Design the motor-side shell of a geared wheel drive. Measure from the joint face, z = 0, and the motor's axis, x = 0; plus z is toward the motor.

- Motor: face at z = 2.5, 17 mm pilot 2 mm long, three M2.5 screws from inside on a 25 mm circle, one at 180 degrees, body 44.3 mm across, 33 x 1.5 O-ring.
- Chassis: 56.6 mm collar round the motor, up to z = 11.4; M4 screws at (26.4, ±21.6).
- Gear pins of 3, 4 and 4 mm at x = 13.5, 32.4 and 56 end at z = 2, 4 and 10. The other shell holds them and may shrink differently.
- The third pin's gear, radius 8.3, and its washer reach z = 5.7. The output gear, radius 22.7, reaches z = 5 at x = 85.
- There an 8 x 22 x 7 bearing ends at z = 12.95 and carries up to 370 N.
- 3 mm case screws at (37.6, ±21.9), (92.7, ±29.3), (65.2, ±25), (103.8, ±24.1), (-24.8, 0).
- A round label, 22.6 mm across, sits over the bearing on the motor's side.

We build 100,000 yearly.

One moulding in PBT-GF30 can carry motor, chassis collar and axle bearing in fixed relation, and the volume pays for its mould.

The flange is only 2.5 mm thick, so height goes where parts need it. Two lobes rise to 7.7 mm over the larger gears, with 2 mm over the washer's plane. A hollow spine, 11.6 mm wide and reaching z = 17.3, stiffens the plate between motor and bearing, and braces tie it to the collar. Its pockets keep the walls thin enough to cool evenly.

The third pin gets a round bore with 0.06 mm of play. The first two get slots with 0.5 mm of travel that point at it, so a difference in shrinkage can't bind them. Two moulded dowels, 10 mm long, guide the shell down before any pin enters.

The bearing's bore is 22.1 mm, with twelve crush ribs whose crests stand on 21.8 mm. The O-ring's groove encloses every hole under the motor.

CAD program (FreeCAD, mm):

```python
"""Cover."""

import FreeCAD as App
import Part
from FreeCAD import Vector
from math import asin, atan2, cos, degrees, hypot, radians, sin, sqrt, tan

DRAFT = 1
LEAD_IN = 0.4
STAGES = [(0.6, 12, 33), (0.6, 16, 47), (0.8, 15, 44), (1, 14, 44)]
X1, X2, X3, X4 = (sum(m * (p + w) / 2 for m, p, w in STAGES[:k]) for k in range(1, 5))  # 13.5, 32.4, 56, 85
PINS = [(X1, 3, 24), (X2, 4, 26), (X3, 4, 32)]  # place, diameter, length
PIN_FOOT_Z = -22
PIN_FLOAT = 0.5
PIN_PLAY = 0.06
NOSE_R, TAIL_R, TAIL_X, RIM_WALL, RIB, WALL = 24, 33.5, 84.5, 1.2, 1.1, 2
LOBE_R, MID_LOBE_R = 26.7, 21.7
BOSS_D, BOSS_LINK, PILOT_D, CLEAR_D = 7.2, 4, 2.5, 3.4
FRONT_SCREWS = [(37.6, 21.9, 3), (92.7, 29.3, 4.7)]  # driven from the motor's side: x, y, seat
BACK_SCREWS = [(65.2, 25), (103.8, 24.1)]  # driven from the wheel's side
END_SCREW, HEAD_POCKET_D, CORNER_BOSS_D = (-24.8, 0), 7.3, 9.2
MOUNT_HOLE, MOUNT_D = (26.4, 21.6), 4.5
DOWEL, DOWEL_D = (47.6, 24.6), 3.8
DOWEL_L, DOWEL_PLAY = 10, 0.08  # they enter 3 mm before any bearing, pin or tooth
SHRINK_ROOM = 0.5  # the shells' one round fit is the third pin; the other pins and the dowels have so much travel in slots that point at it
TAIL_BEAD_R, TAIL_BEAD_OUT = 3, 0.5
TAIL_RIB_ANGLE = 29
FLANGE, LOBE_H, LOBE_EDGE, FOOT_BLEND = 2.5, 7.7, 0.8, 0.8
RIM_H = (4, 6.8)  # over the motor's axis and at the tail
SMALL_LOBE_R, SMALL_LOBE_H, SMALL_LOBE_WALL = 17.6, 7, 1.1
PINION_ROOM_R, MOTOR_PILOT_PLAY, O_RING_BORE = 8.9, 0.06, 33
COLLAR_R, COLLAR_H, COLLAR_WALL = 28.3, 11.4, 1.6
SOCKET_R, SOCKET_H, SOCKET_WALL = 22.15, 14.8, 1.65
COLLAR_RIB_ANGLE, COLLAR_RIB_H = 107, 5
SPINE_X, SPINE_W, SPINE_H, SPINE_DRAFT = (50.2, 116.4), 11.6, 17.3, 2
SPINE_CROSS_X = (65.2, 109.3)
RING_R, RING_FOOT_R, LABEL_SEAT_R, RING_MOUTH_R, LABEL_Z = 13, 13.8, 11.5, 12, 14.5
BRACE_FROM, BRACE_TO = (23, 15.2), (53, 4.4)
LOW_RIB_Y, HUB_2_R, HUB_3_R, HUB_3_H = 5.2, 4.8, 3.8, 12.3
BACK_BOSS_H, MOUNT_BOSS_H, DOWEL_BOSS_D, DOWEL_BOSS_H, END_BOSS_H = 8.6, 7.4, 6, 3.5, 7.3
ROOM_R = (15.7, MID_LOBE_R - WALL, LOBE_R - WALL)
CORD_D = 1.5
GROOVE_W = 2
GROOVE_DEPTH = 1.15
BEARING_608 = (8, 22, 7, 12.5)
INNER_BEARING_Z = 5.95
SEAT_PLAY = 0.1
SEAT_GRIP = 0.2
CRUSH_RIBS, CRUSH_RIB_D = 12, 1.6  # their crests yield, and so take up the moulding's scatter of 0.1 either way
MOTOR_PILOT_D = 17
MOTOR_PCD = 25
MOTOR_SCREW_ANGLE = 60
SCREW_CLEAR_D = 2.9


def lean(height, angle=DRAFT):
    return abs(height) * tan(radians(angle))


def polar(r, angle, x=0):
    return x + r * cos(radians(angle)), r * sin(radians(angle))


def both_sides(*points):
    return [(p[0], side * p[1]) for p in points for side in (1, -1)]


def rim_y(x):
    """Half the case's width at x, along its straight flanks and round its tail."""
    slope = asin((TAIL_R - NOSE_R) / TAIL_X)
    return NOSE_R / cos(slope) + x * tan(slope) if x < TAIL_X - TAIL_R * sin(slope) else sqrt(TAIL_R ** 2 - (x - TAIL_X) ** 2)


def rim_z(x):
    """Where the cover's rim ends at x."""
    return RIM_H[0] + (RIM_H[1] - RIM_H[0]) * x / (TAIL_X + TAIL_R)


def above(point, normal):
    """A block that fills the space over a sloping plane."""
    block = Part.makeBox(400, 400, 100, Vector(-200, -200, 0))
    return block.transformed(App.Placement(point, App.Rotation(Vector(0, 0, 1), normal)).toMatrix())


def post(places, d, z0, z1, draft=DRAFT):
    """Round bosses or holes, d across at z0 and narrowing toward z1."""
    radii = (d / 2, d / 2 - lean(z1 - z0, draft))[:: 1 if z1 > z0 else -1]
    feet = [Vector(x, y, min(z0, z1)) for x, y in places]
    if draft:
        return [Part.makeCone(*radii, abs(z1 - z0), foot) for foot in feet]
    return [Part.makeCylinder(d / 2, abs(z1 - z0), foot) for foot in feet]


def hole(places, d, z0, z1, draft=0, lead_in=0):
    """Holes from their mouth at z0 to z1."""
    tools = post(places, d, z0, z1, draft)
    if lead_in:
        tools += post(places, d + 2 * lead_in, z0, z0 + 1.5 * lead_in * (1 if z1 > z0 else -1), 45)
    return tools


def outline_wire(outline, z, inset=0):
    """The wire round two circles on the x axis, given as x, radius, x, radius."""
    x0, r0, x1, r1 = outline
    angle = 90 + degrees(asin((r1 - r0) / (x1 - x0)))
    r0, r1 = r0 - inset, r1 - inset
    a, b = Vector(*polar(r0, angle, x0), z), Vector(*polar(r0, -angle, x0), z)
    c, d = Vector(*polar(r1, -angle, x1), z), Vector(*polar(r1, angle, x1), z)
    return Part.Wire([
        Part.Arc(a, Vector(x0 - r0, 0, z), b).toShape(),
        Part.LineSegment(b, c).toShape(),
        Part.Arc(c, Vector(x1 + r1, 0, z), d).toShape(),
        Part.LineSegment(d, a).toShape(),
    ])


def drafted(outline, z0, z1, draft=DRAFT):
    """A solid from an outline at z0 to z1, narrowing on the way."""
    return Part.makeLoft([outline_wire(outline, z0), outline_wire(outline, z1, lean(z1 - z0, draft))], True, True)


def locating_slot(x, width, z0, z1):
    """A slot from its mouth at z0 to z1, with a lead-in. It points at the third pin, so unlike shrinkage only slides the pin along its slot."""
    tools = []
    for across, end, draft in ((width, z1, 0), (width + 2 * LEAD_IN, z0 + 1.5 * LEAD_IN * (1 if z1 > z0 else -1), 45)):
        reach = (SHRINK_ROOM + across) / 2
        tools.append(drafted(slot_outline(x - reach, x + reach, across), z0, end, draft))
    return tools


def revolved(points, x=0):
    """Revolves an outline of (radius, z) or (radius, z, fillet) about the upright axis at x."""
    corners = [Vector(x + p[0], 0, p[1]) for p in points]
    edges = []
    here = corners[0]
    for k in range(1, len(points)):
        corner = corners[k]
        if len(points[k]) == 3:
            radius = points[k][2]
            back = (corners[k - 1] - corner).normalize()
            ahead = (corners[(k + 1) % len(points)] - corner).normalize()
            half = back.getAngle(ahead) / 2
            start = corner + back * (radius / tan(half))
            middle = corner + (back + ahead).normalize() * (radius / sin(half) - radius)
            end = corner + ahead * (radius / tan(half))
            edges.append(Part.LineSegment(here, start).toShape())
            edges.append(Part.Arc(start, middle, end).toShape())
            here = end
        else:
            edges.append(Part.LineSegment(here, corner).toShape())
            here = corner
    edges.append(Part.LineSegment(here, corners[0]).toShape())
    return Part.Face(Part.Wire(edges)).revolve(Vector(x, 0, 0), Vector(0, 0, 1), 360)


def rib(a, b, foot, top_a, top_b=None, t=RIB):
    """A drafted rib from a to b that stands on z = foot; t thick at its highest edge."""
    top_b = top_a if top_b is None else top_b
    peak = max(top_a, top_b)
    start = Vector(a[0], a[1], 0)
    along = Vector(b[0] - a[0], b[1] - a[1], 0)
    across = Vector(-along.y, along.x, 0).normalize()
    root = t / 2 + lean(peak - foot)
    section = [start + across * u + Vector(0, 0, z) for u, z in ((-root, foot), (root, foot), (t / 2, peak), (-t / 2, peak))]
    web = Part.Face(Part.makePolygon(section + section[:1])).extrude(along)
    if top_a != top_b:
        normal = along * ((top_a - top_b) / along.Length) + Vector(0, 0, along.Length)
        web = web.cut(above(start + Vector(0, 0, top_a), normal))
    return web


def crush_ribs(bearing, x, shoulder, way):
    """Ribs round a moulded bearing seat, from its shoulder up (way 1) or down (-1), with a lead-in at their ends."""
    _, outside, width, _ = bearing
    places = [polar((outside - SEAT_GRIP + CRUSH_RIB_D) / 2, 360 / CRUSH_RIBS * (k + 0.5), x) for k in range(CRUSH_RIBS)]
    return (post(places, CRUSH_RIB_D, shoulder, shoulder + way * (width - 1), draft=0)
            + post(places, CRUSH_RIB_D, shoulder + way * (width - 1), shoulder + way * (width - LEAD_IN), draft=20))


def case_outline(inset=0):
    return 0, NOSE_R - inset, TAIL_X, TAIL_R - inset


def slot_outline(x0, x1, width):
    return x0 + width / 2, width / 2, x1 - width / 2, width / 2


MOTOR_SCREWS = [polar(MOTOR_PCD / 2, MOTOR_SCREW_ANGLE + 120 * k) for k in range(3)]
TAIL_BEAD = (TAIL_X + TAIL_R + TAIL_BEAD_OUT - TAIL_BEAD_R, 0)
COVER_SHOULDER_Z = INNER_BEARING_Z + BEARING_608[2]


def rim_ribs():
    """Ribs that tie the lobes to the rim: from inside the lobe's wall to the middle of the rim's."""
    ribs = [((x, r - 0.6), (x, rim_y(x) - RIM_WALL / 2)) for x, r in ((X3, MID_LOBE_R), (X4, LOBE_R))]
    ribs.append((polar(LOBE_R - 0.6, TAIL_RIB_ANGLE, X4), polar(TAIL_R - RIM_WALL / 2, TAIL_RIB_ANGLE, TAIL_X)))
    return [pair for a, b in ribs for pair in zip(both_sides(a), both_sides(b))]


def toward_axle(place, distance):
    """The point that lies so far from a place toward the axle."""
    return polar(hypot(place[0] - X4, place[1]) - distance, degrees(atan2(place[1], place[0] - X4)), X4)


def make_cover():
    # Flange and rim, which rises toward the tail
    cover = drafted(case_outline(), 0, LOBE_H)
    cover = cover.fuse(post([TAIL_BEAD], 2 * TAIL_BEAD_R, 0, LOBE_H)
                       + post(both_sides(FRONT_SCREWS[1]), CORNER_BOSS_D, 0, LOBE_H))
    cover = cover.cut(drafted(case_outline(RIM_WALL), LOBE_H, FLANGE))
    cover = cover.cut(above(Vector(0, 0, RIM_H[0]), Vector(RIM_H[0] - rim_z(1), 0, 1)))

    # Lobes over the gears; the smallest is an open ring
    cover = cover.fuse(post([(X2, 0)], 2 * SMALL_LOBE_R, FLANGE, SMALL_LOBE_H))
    for x, r in ((X3, MID_LOBE_R), (X4, LOBE_R)):
        toe = r + 2 * FOOT_BLEND
        cover = cover.fuse(revolved([(0, 0), (toe, 0), (toe, FLANGE), (r + lean(LOBE_H - FLANGE), FLANGE, FOOT_BLEND), (r, LOBE_H, LOBE_EDGE), (0, LOBE_H)], x))
    cover = cover.cut(hole([(X2, 0)], 2 * (SMALL_LOBE_R - SMALL_LOBE_WALL), LOBE_H, FLANGE, DRAFT))
    cover = cover.fuse(post([(X3, 0)], 2 * (PINION_ROOM_R + WALL), FLANGE, LOBE_H)
                       + post([(X2, 0)], 2 * HUB_2_R, FLANGE, SMALL_LOBE_H))

    # Ribs
    ribs = [rib(a, b, FLANGE, LOBE_H - LOBE_EDGE, rim_z(b[0]) - 0.2) for a, b in rim_ribs()]
    for side in (1, -1):
        knee = (X2, side * (SMALL_LOBE_R - SMALL_LOBE_WALL / 2))
        ribs.append(rib((X2, side * (HUB_2_R - 1)), knee, FLANGE, SMALL_LOBE_H - 0.3))
        ribs.append(rib(knee, (X2, side * (rim_y(X2) - RIM_WALL / 2)), FLANGE, SMALL_LOBE_H - 0.3, rim_z(X2) - 0.2))
        ribs.append(rib((SOCKET_R, side * LOW_RIB_Y), (X3 - PINION_ROOM_R + 1, side * LOW_RIB_Y), FLANGE, SMALL_LOBE_H))
    cover = cover.fuse(ribs)

    # Spine, with its pockets, and the braces to the collar
    spread = lean(SPINE_H - FLANGE, SPINE_DRAFT)
    cover = cover.fuse(drafted(slot_outline(SPINE_X[0] - spread, SPINE_X[1] + spread, SPINE_W + 2 * spread), FLANGE, SPINE_H, SPINE_DRAFT))
    foot = SPINE_W / 2 + lean(SPINE_H - LOBE_H, SPINE_DRAFT)
    # the blend at its foot, as far as the lobes reach
    start = SPINE_X[0] + SPINE_W / 2
    length = X4 + sqrt((LOBE_R - 1) ** 2 - (foot + FOOT_BLEND) ** 2) - start
    half = foot + FOOT_BLEND - 0.1
    blend = Part.makeBox(length, 2 * half, 2 * FOOT_BLEND, Vector(start, -half, LOBE_H - FOOT_BLEND))
    blend = blend.cut([Part.makeCylinder(FOOT_BLEND, length, Vector(start, side * half, LOBE_H + FOOT_BLEND), Vector(1, 0, 0)) for side in (1, -1)])
    cover = cover.fuse(blend)
    braces = [*zip(both_sides(BRACE_FROM), both_sides(BRACE_TO)), ((COLLAR_R - 1, 0), (SPINE_X[0] + RIB / 2, 0))]
    cover = cover.fuse([rib(a, b, FLANGE, COLLAR_H - 0.4, SPINE_H - 0.2) for a, b in braces])
    pocket = drafted(slot_outline(SPINE_X[0] + RIB, SPINE_X[1] - RIB, SPINE_W - 2 * RIB), SPINE_H, FLANGE)
    for x, r in ((X3, MID_LOBE_R), (X4, LOBE_R - 0.3)):
        pocket = pocket.cut(post([(x, 0)], 2 * r, FLANGE, LOBE_H))
    cover = cover.cut(pocket)
    cover = cover.fuse(rib((SPINE_X[0] + RIB / 2, 0), (SPINE_X[1] - RIB / 2, 0), FLANGE, SPINE_H))
    cover = cover.fuse([rib(*both_sides((x, (SPINE_W - RIB) / 2)), LOBE_H, SPINE_H) for x in SPINE_CROSS_X])
    cover = cover.fuse(post([(X3, 0)], 2 * HUB_3_R, LOBE_H, HUB_3_H))

    # Ring boss over the axle's bearing, with the label's seat
    toe = RING_FOOT_R + 2 * FOOT_BLEND
    cover = cover.fuse(revolved([(0, FLANGE), (toe, FLANGE), (toe, LOBE_H), (RING_FOOT_R, LOBE_H, FOOT_BLEND), (RING_R, SPINE_H), (0, SPINE_H)], X4))
    cover = cover.cut(revolved([(0, LABEL_Z), (LABEL_SEAT_R, LABEL_Z), (RING_MOUTH_R, SPINE_H), (0, SPINE_H)], X4))

    # Collar for the chassis, and the motor's socket
    cover = cover.fuse(post([(0, 0)], 2 * COLLAR_R, 0, COLLAR_H))
    cover = cover.cut(hole([(0, 0)], 2 * (COLLAR_R - COLLAR_WALL + lean(SPINE_H - FLANGE)), SPINE_H, FLANGE, DRAFT))
    cover = cover.fuse(post([(0, 0)], 2 * (SOCKET_R + SOCKET_WALL), FLANGE, SOCKET_H))
    cover = cover.fuse(post([END_SCREW], BOSS_D - 1, FLANGE, END_BOSS_H))
    cover = cover.fuse([rib(polar(SOCKET_R + 1, angle), polar(COLLAR_R - 1, angle), FLANGE, COLLAR_RIB_H)
                        for angle in (COLLAR_RIB_ANGLE, -COLLAR_RIB_ANGLE)])
    cover = cover.cut(hole([(0, 0)], 2 * (SOCKET_R + lean(SOCKET_H - FLANGE)), SOCKET_H, FLANGE, DRAFT, LEAD_IN))

    # Screw bosses
    for x, y, seat in FRONT_SCREWS:
        cover = cover.fuse(post(both_sides((x, y)), HEAD_POCKET_D + 0.3, FLANGE, seat))
        cover = cover.cut(hole(both_sides((x, y)), HEAD_POCKET_D, LOBE_H, seat, DRAFT))
    cover = cover.fuse(post(both_sides(*BACK_SCREWS), BOSS_D, 0, BACK_BOSS_H))
    cover = cover.fuse(post(both_sides(MOUNT_HOLE), BOSS_D, FLANGE, MOUNT_BOSS_H))
    cover = cover.fuse(post(both_sides(DOWEL), DOWEL_BOSS_D, FLANGE, DOWEL_BOSS_H))
    cover = cover.fuse(post(both_sides(DOWEL), DOWEL_D - DOWEL_PLAY, 0, 1 - DOWEL_L, draft=0.6))  # the dowels under those two
    cover = cover.fuse(post(both_sides(DOWEL), DOWEL_D - DOWEL_PLAY - 2 * lean(DOWEL_L - 1, 0.6), 1 - DOWEL_L, -DOWEL_L, draft=30))
    for place in both_sides(BACK_SCREWS[1]):
        cover = cover.fuse(rib(place, toward_axle(place, BOSS_D / 2 + 1), FLANGE, LOBE_H - LOBE_EDGE, t=BOSS_LINK))
    for a, b in zip(both_sides(MOUNT_HOLE), both_sides((MOUNT_HOLE[0], rim_y(MOUNT_HOLE[0]) - RIM_WALL / 2))):
        cover = cover.fuse(rib(a, b, FLANGE, rim_z(a[0]) - 0.3, t=BOSS_LINK))

    # Gear room, bearing seat, two pins' slots and the third's bore
    ceiling = LOBE_H - WALL
    room = post([(X3, 0)], 2 * ROOM_R[1], 0, ceiling)[0]
    room = room.cut(hole([(X2, 0)], 2 * (SMALL_LOBE_R - SMALL_LOBE_WALL + WALL), ceiling, 0, DRAFT))
    room = room.fuse(post([(X3, 0)], 2 * PINION_ROOM_R, 0, ceiling) + post([(X4, 0)], 2 * ROOM_R[2], 0, ceiling))
    cover = cover.cut(room)
    cover = cover.cut(hole([(X4, 0)], BEARING_608[1] + SEAT_PLAY, ceiling, COVER_SHOULDER_Z, lead_in=LEAD_IN))
    cover = cover.fuse(crush_ribs(BEARING_608, X4, COVER_SHOULDER_Z, -1))
    cover = cover.cut(hole([(X4, 0)], BEARING_608[1] - 4, COVER_SHOULDER_Z, COVER_SHOULDER_Z + 0.3))
    for x, d, length in PINS[:2]:
        cover = cover.cut(locating_slot(x, d + PIN_PLAY, 0, PIN_FOOT_Z + length + PIN_FLOAT))
    x, d, length = PINS[2]
    cover = cover.cut(hole([(x, 0)], d + PIN_PLAY, ceiling, PIN_FOOT_Z + length + PIN_FLOAT, lead_in=LEAD_IN))

    # The motor's pilot and screws, and an O-ring's groove round every hole under the motor
    cover = cover.cut(hole([(0, 0)], MOTOR_PILOT_D + MOTOR_PILOT_PLAY, FLANGE, 0, lead_in=LEAD_IN))
    cover = cover.cut(hole(MOTOR_SCREWS, SCREW_CLEAR_D, 0, FLANGE))
    groove_foot = Vector(0, 0, FLANGE - GROOVE_DEPTH)
    groove = Part.makeCylinder((O_RING_BORE + CORD_D + GROOVE_W) / 2, GROOVE_DEPTH, groove_foot)
    groove = groove.cut(Part.makeCylinder((O_RING_BORE + CORD_D - GROOVE_W) / 2, GROOVE_DEPTH, groove_foot))
    cover = cover.cut(groove)

    # Holes
    cover = cover.cut(hole(both_sides(*FRONT_SCREWS), CLEAR_D, 0, LOBE_H))
    cover = cover.cut(hole(both_sides(*BACK_SCREWS), PILOT_D, 0, BACK_BOSS_H))
    cover = cover.cut(hole(both_sides(*BACK_SCREWS), CLEAR_D, BACK_BOSS_H, BACK_BOSS_H - 1.5))
    cover = cover.cut(hole([END_SCREW], PILOT_D, 0, END_BOSS_H))
    cover = cover.cut(hole(both_sides(MOUNT_HOLE), MOUNT_D, 0, MOUNT_BOSS_H))
    cover = cover.cut(hole(both_sides(DOWEL), DOWEL_D, DOWEL_BOSS_H, DOWEL_BOSS_H - WALL, DRAFT))  # blind over the dowels
    return cover.removeSplitter()


result = make_cover()
Part.show(result)
```
